A toothed belt tilts a robot's wrist through a slim shaft. This pulley sits on the shaft's end.

- Datum: outer face of the ball bearing on the shaft; z outward.
- Shaft: 10 mm, ending at z 15.5, with an M4 thread in its end and a 3 x 3 x 10 key.
- The pulley is clamped by an end washer against the bearing's inner ring, which is 13.8 mm across. A retaining ring round it leaves a 19.4 mm opening.
- Belt: HTD 5M, 9 mm wide, centred at z 9.25; ratio 1:1 with a 24-tooth motor pulley, whose flange guides the belt's inner edge.
- A second shaft, 28 mm across, surrounds the first and ends at z 2.5. It turns at another speed.
- Torque: 0.93 N m peak; 4,800 rpm.
- Dry, closed room; 400 a year.

With 24 teeth of 5 mm pitch, the rim is 37 mm across and 10.5 mm wide, for a 9 mm belt. It has one flange, 42 mm across, on the outer side. The motor pulley guards the other edge, and an inner flange of the same 1.5 mm would reach z 2.5 and rub on the second shaft.

A boss 12.6 mm across and 4 mm long reaches through the retaining ring to the bearing's inner ring. The whole pulley is 16 mm long, half a millimetre more than the shaft offers, so the end washer clamps the pulley and not the shaft.

The keyway cuts through the boss's wall. That is harmless, as the boss only takes end thrust. The key's force is 0.93 / 0.005 = 186 N, light work for aluminium.

It is turned from 6061-T6 bar; the tooth grooves are milled, the keyway broached, and anodising hardens the teeth.

The model, in CadQuery:

```python
"""J5 pulley.

The origin is the middle of the toothed face, and z points inward, to the bearing: the brief's z is 9.25 - z.
"""

from math import cos, radians, sin, sqrt
import cadquery as cq

LEAD_IN = 0.5
K5 = 0.01


def polar(radius, angle, centre=(0, 0)):
    return centre[0] + radius * cos(radians(angle)), centre[1] + radius * sin(radians(angle))


KEY_PLAY = 0.2  # DIN 6885: over the key
SMALL_KEY = (3, 3, 10, 1.8)  # feather key to DIN 6885: width, height, length, depth in the shaft
PULLEY_TEETH = 24
PULLEY_R = 37.05 / 2
PULLEY_FACE = 10.5
PULLEY_FLANGE = (42, 1.5)
PULLEY_GROOVE = (2.16, 1.56, 7, 0.48)  # HTD 5M to JB/T 7512.2: depth, root radius, flare of each flank, tip radius
J5_BELT_Z, J6_BELT_Z = 80, 67
PILOT_BEARING = (10, 22, 6)
CROSS_RECESS = 8.5
CROSS_BOSS = (14, 1)


def keyway(bore, key, start, end):
    """DIN 6885 keyway in a hub, toward +x."""
    width, height, _, depth = key
    top = bore / 2 + height - depth + KEY_PLAY
    return cq.Workplane("XY", origin=(top / 2, 0, start)).rect(top, width).extrude(end - start)


def groove_flank():
    """Of the groove on +x: where its root arc ends, its tip arc starts, the middle of that arc, and where it meets the rim."""
    depth, root, flare, tip = PULLEY_GROOVE
    centre = cq.Vector(PULLEY_R - depth + root, 0)
    along, across = cq.Vector(*polar(1, flare)), cq.Vector(*polar(1, flare + 90))
    beside = centre.dot(across) + root + tip
    corner = across * beside + along * sqrt((PULLEY_R - tip) ** 2 - beside ** 2)
    middle = corner + (corner.normalized() - across).normalized() * tip
    points = (centre + across * root, corner - across * tip, middle, corner.normalized() * PULLEY_R)
    return [(p.x, p.y) for p in points]


def toothed_face(middle):
    foot, knee, tip, rim = groove_flank()
    pitch = 360 / PULLEY_TEETH

    def at(point, angle, side=1):
        """The point of the groove at angle, on its left flank or (side -1) its right one."""
        x, y = point[0], side * point[1]
        c, s = cos(radians(angle)), sin(radians(angle))
        return x * c - y * s, x * s + y * c

    teeth = cq.Workplane("XY", origin=(0, 0, middle - PULLEY_FACE / 2)).moveTo(*at(rim, 0, -1))
    for k in range(PULLEY_TEETH):
        angle = k * pitch
        teeth = (
            teeth
            .threePointArc(at(tip, angle, -1), at(knee, angle, -1))
            .lineTo(*at(foot, angle, -1))
            .threePointArc(polar(PULLEY_R - PULLEY_GROOVE[0], angle), at(foot, angle))
            .lineTo(*at(knee, angle))
            .threePointArc(at(tip, angle), at(rim, angle))
            .threePointArc(polar(PULLEY_R, angle + pitch / 2), at(rim, angle + pitch, -1))
        )
    return teeth.close().extrude(PULLEY_FACE)


PULLEY_BACK = -PULLEY_FACE / 2 - PULLEY_FLANGE[1]
CROSS_RIM = J6_BELT_Z + PULLEY_FACE / 2
CROSS_END = CROSS_RIM + CROSS_BOSS[1]
PILOT_BEARING_Z = CROSS_END - CROSS_RECESS
SNAP_RING_Z = PILOT_BEARING_Z + PILOT_BEARING[2]
J5_PULLEY_BOSS = (6.3, J5_BELT_Z - SNAP_RING_Z)
J5_PULLEY_BORE = PILOT_BEARING[0] + 2 * K5

flange = cq.Workplane("XY", origin=(0, 0, PULLEY_BACK)).circle(PULLEY_FLANGE[0] / 2).extrude(PULLEY_FLANGE[1])
boss = (
    cq.Workplane("XY", origin=(0, 0, PULLEY_FACE / 2))
    .circle(J5_PULLEY_BOSS[0])
    .extrude(J5_PULLEY_BOSS[1] - PULLEY_FACE / 2)
)

pulley = (
    toothed_face(0)
    .union(flange)
    .union(boss)
    .faces(">Z").workplane(origin=(0, 0, 0)).hole(J5_PULLEY_BORE)
    .faces(">Z").edges(cq.selectors.RadiusNthSelector(0)).chamfer(LEAD_IN)
    .cut(keyway(PILOT_BEARING[0], SMALL_KEY, PULLEY_BACK, J5_PULLEY_BOSS[1]))
)

result = pulley
```
